A floor robot sweeps edges with a three-armed brush at its front corner. Please design the hub. Heights are above the floor, on the brush's axis.

The drive ends in a steel hexagon, 8 across flats, from 17.3 down to 11.8. It reaches down through a 17 mm hole in the robot's underside, which lies at 12. The owner pulls the brush off by hand and pushes it back on. A 6 by 3 disc magnet, which you place, is to hold it.

Three bristle tufts stand 120 degrees apart. Their roots are 3 wide, from 6 to 8.8 high, and begin 8 from the axis; the tips reach 68. It turns at 170 rpm, and a jam gives 0.3 N m. Expect hair and damp. 50,000 a year.

The hub must turn with the hexagon, yet come off without tools. A socket 8.2 across and 5.5 deep takes the torque, and the magnet right under it, bonded into its seat, holds on to the steel. The socket's boss is 13.5 across, so it passes the 17 mm hole with 1.75 to spare all round.

The plate lies from 6 to 9, which leaves 3 mm under the robot. It is 22 across, with three arms that reach 17 from the axis. Each arm is a fork with a slot 3.1 wide, into which a tuft is bonded. A jam can catch the tip of one tuft alone, and then loads its fork's end with 0.3 / 0.068 × 60 / 9 = 29 N. The bond makes one beam of both prongs, with a section modulus of 3 × (6³ - 3.1³) / (6 × 6) = 15.5 mm³. They stand 6.4 out of the plate, so their roots lie 57.4 from the tuft's tip and see 0.3 / 0.068 × 57.4 / 15.5 = 16 MPa, and ABS yields at about 40. Without the bond the tuft would press on one prong alone, with a section modulus of 3 × 1.45² / 6 = 1.05 mm³. That prong would see 29 × 6.4 / 1.05 = 177 MPa and break, so the adhesive must fill the slot along its whole length.

ABS is tough enough and bonds well. The piece comes from a plain two-plate mould, since socket, magnet seat and slots all open along the axis. A shallow recess underneath leaves 1.5 below the magnet.

CAD program (CadQuery, mm):

```python
"""Side brush hub."""

import math
import cadquery as cq

DRAFT = 1
BEARING_Z = 1.2
BRUSH_ARMS = (-67, 53, 173)
HEX = 8
GEARBOX_Z = 42

SPINDLE_L = 23.5
HEX_H = 5.5
SPINDLE_Z = GEARBOX_Z - BEARING_Z - SPINDLE_L  # the top of the drive's hexagon


def level(z):
    return cq.Workplane("XY", origin=(0, 0, z))


def hex_socket(body, floor, back):
    """The hexagon drives, and the magnet under it holds on to the spindle."""
    boss = level(floor).circle(13.5 / 2).extrude(SPINDLE_Z - floor, taper=DRAFT)
    drive = level(SPINDLE_Z).polygon(6, 2 * (HEX + 0.2) / math.sqrt(3)).extrude(-HEX_H, taper=0.5)
    magnet = level(SPINDLE_Z - HEX_H).circle(6.05 / 2).extrude(-3)
    recess = level(back).circle(7 / 2).extrude(SPINDLE_Z - HEX_H - 4.5 - back, taper=DRAFT)
    return body.union(boss).cut(drive).cut(magnet).cut(recess)


arm = level(6).center(8.5, 0).rect(17, 6).extrude(3, taper=DRAFT)
slot = level(6).center(15, 0).rect(14, 3.1).extrude(3)

part = level(6).circle(22 / 2).extrude(3, taper=DRAFT)
for a in BRUSH_ARMS:
    part = part.union(arm.rotate((0, 0, 0), (0, 0, 1), a))

part = hex_socket(part, 9, 6)

for a in BRUSH_ARMS:
    part = part.cut(slot.rotate((0, 0, 0), (0, 0, 1), a))

result = part
```
